- Four of these carry a drone's 22 g camera unit and keep rotor vibration, 245 to 307 Hz, out of the picture.
- Each joins two level plates. Datum: top of the lower plate, on the hole's axis. The lower plate is 1.0 mm thick. The upper one begins 5.3 mm above the datum and is 1.2 mm thick.
- Both plates have a 2.6 mm hole, with a 0.3 mm chamfer on the side facing the other plate.
- Flat room round the holes: 5 mm across, but 4.6 mm under the lower plate at two of the four.
- Fitted by hand from between the plates. The far side of each plate can be reached during assembly.
- It must hold the unit in a crash, at 0 to 40 °C.
- 1,200,000 a year.

To isolate, the unit's own frequencies must lie well below 245 Hz. With only 5.5 g on each damper that takes a very soft spring: silicone of 30 Shore A, moulded, which also changes little between 0 and 40 °C.

The spring is a waist of 2.2 mm between two flanges, 4.2 mm across, that bear on the plates. I estimate about 40 Hz sideways and 80 Hz up and down, to be tested.

Each end is a button. A 2.6 mm neck fills the hole, and a 3.5 mm head overhangs it by 0.45 mm all round. The head is a cone that runs out into a 1.3 mm tail. The assembler threads the tail through and pulls; the cone squeezes in behind it. No screw or glue bridges the rubber. Both ends are alike apart from the neck lengths, 1.0 and 1.2 mm, which match the plates.

The heads alone won't hold the unit in a crash. A fall from 1.3 m, upside down, ends at 5 m/s and leaves each damper 0.5 × 0.0055 kg × (5 m/s)² = 0.069 J to take up. At 80 Hz its stiffness is 1.4 N/mm, so it would stretch 10 mm and pull with 14 N. On the head's 4.3 mm² shoulder that is 3.2 MPa, about three times the rubber's modulus, and the head slips through. The roof of the top shell, about 4 mm above the unit's arms, would end the travel too late, at 5.6 N and 1.3 MPa.

So fixed ribs catch the unit after 1 mm, where a damper pulls with 1.4 N, or 0.33 MPa on the shoulder. Should the roof give by another millimetre, that doubles and still stays below the modulus. I ask the top shell's designer for a rib over each of the unit's two arms, 18 mm long, midway between the front and rear dampers, with its lower edge 20.5 mm above the datum. I ask the designer of the guard frame, whose deck is the lower plate, for a rib behind each rear damper, 8 mm high and 6 mm long, that begins 3.7 mm from the hole's axis. To the sides and ahead the fuselage already stops the unit within about 2 mm; at 0.35 N/mm sideways, a damper then pulls with 0.7 N. The dampers hold the unit in a crash only with these four ribs in place.

The part in build123d (millimetres):

```python
"""Damper. The waist is the spring. Each conical head is drawn through its hole by the tail beyond it."""

from build123d import *

WALL = 1.0
SIDE = Plane.XZ
DECK_Z = 30
DECK_TOP = DECK_Z + WALL
TILT_Z = 43.5
RAIL_Z = -7.2
RAIL_T = 1.2
DAMPER_NECK = 2.6
DAMPER_HEAD = 3.5
DAMPER_TAIL = (1.3, 4.2)
DAMPER_FLANGE, DAMPER_WAIST = (4.2, 0.6), 2.2  # 30 Shore A
DAMPER_H = TILT_Z + RAIL_Z - DECK_TOP

neck, head, tail, long, top = DAMPER_NECK / 2, DAMPER_HEAD / 2, DAMPER_TAIL[0] / 2, DAMPER_TAIL[1], DAMPER_H + RAIL_T
barb = [(neck, 0), (head, 0), (head, 0.4), (tail, 1.8), (tail, long), (0, long)]
flange, thick = DAMPER_FLANGE[0] / 2, DAMPER_FLANGE[1]
with BuildPart() as damper:
    with BuildSketch(SIDE):
        with BuildLine():
            Polyline((flange, thick), (flange, 0), (neck, 0), *[(r, -WALL - z) for r, z in barb], *[(r, top + z) for r, z in barb[::-1]],
                     (neck, DAMPER_H), (flange, DAMPER_H), (flange, DAMPER_H - thick))
            ThreePointArc((flange, DAMPER_H - thick), (DAMPER_WAIST / 2, DAMPER_H / 2), (flange, thick))
        make_face()
    revolve(axis=Axis.Z)

result = damper.part
```
